- Carries a soprano saxophone on the player's right thumb.
- Fixed to a round foot, 12 mm in diameter, with a flat top 2.5 mm above the tube's wall.
- The tube is 35.5 mm across there and runs on straight in both directions.
- Takes a thumb up to 22 mm thick, which lies across the tube and pushes toward the mouthpiece.
- Load: 30 N along the tube, anywhere up to the free end, with no lasting bend.
- It is heated when it is soldered on, so count on soft metal.
- Held against bare skin for hours; no sharp corners.
- 300 a year.

The thumb needs a floor to lie on and a wall to push against, so one bent strip does the job. It is cut from 2 mm C260 brass sheet, 18 mm wide, and formed through 90°.

The inside bend radius is 11 mm, half of the thickest thumb, so the load spreads round the thumb instead of sitting on a corner. A 4 mm straight end carries on above the bend. The flat is 22 mm long: it covers the 12 mm foot and runs on 8 mm past it, away from the bend.

The worst push is at the free end, 16 mm above the middle of the flat. That gives 30 × 16 / (18 × 2² / 6) = 40 MPa, or 41 MPa with the strip's edges rounded, a third of the 125 MPa at which annealed brass yields. For the skin, the flat's end is rounded to 8 mm radii and the upright's corners to 3.5 mm. That rounds only the outline: it would leave the sheet's edges square all round, and the thumb lies across two of them. So a 0.5 mm radius runs along every edge, on both faces of the strip.

The model, in FreeCAD:

```python
"""Thumb hook."""

import math

import FreeCAD as App
import Part
from FreeCAD import Vector

HOOK_W = 18
HOOK_T = 2
HOOK_L = 22
HOOK_R = 11
HOOK_TIP = 4
HOOK_CORNER = 3.5
HOOK_EDGE = 0.5


def bent_strip(flat, r, tip, t, w):
    """Flat from x = -flat to 0 on z = 0, then bent up."""
    def point(x, z):
        return Vector(x, -w / 2, z)

    ro = r + t
    c = math.sqrt(0.5)
    outline = [
        Part.LineSegment(point(-flat, 0), point(0, 0)),
        Part.Arc(point(0, 0), point(ro * c, ro - ro * c), point(ro, ro)),
        Part.LineSegment(point(ro, ro), point(ro, ro + tip)),
        Part.LineSegment(point(ro, ro + tip), point(r, ro + tip)),
        Part.LineSegment(point(r, ro + tip), point(r, ro)),
        Part.Arc(point(r, ro), point(r * c, ro - r * c), point(0, t)),
        Part.LineSegment(point(0, t), point(-flat, t)),
        Part.LineSegment(point(-flat, t), point(-flat, 0)),
    ]
    wire = Part.Wire([g.toShape() for g in outline])
    return Part.Face(wire).extrude(Vector(0, w, 0))


def edges_along(shape, direction):
    """Straight edges parallel to direction."""
    return [
        e for e in shape.Edges
        if isinstance(e.Curve, Part.Line)
        and abs(e.tangentAt(e.FirstParameter).dot(direction)) > 0.9999
    ]


result = bent_strip(HOOK_L, HOOK_R, HOOK_TIP, HOOK_T, HOOK_W)

end = [e for e in edges_along(result, Vector(0, 0, 1))
       if e.CenterOfMass.x < -HOOK_L + 0.01]
result = result.makeFillet(HOOK_W / 2 - 1, end)

top = [e for e in edges_along(result, Vector(1, 0, 0))
       if e.CenterOfMass.z > HOOK_R + HOOK_T + HOOK_TIP - 0.01]
result = result.makeFillet(HOOK_CORNER, top)

rim = [e for e in edges_along(result, Vector(0, 1, 0))
       if e.CenterOfMass.x < -HOOK_L + 0.01]
result = result.makeFillet(HOOK_EDGE, rim)  # runs on round the whole outline, on both faces

Part.show(result)
```
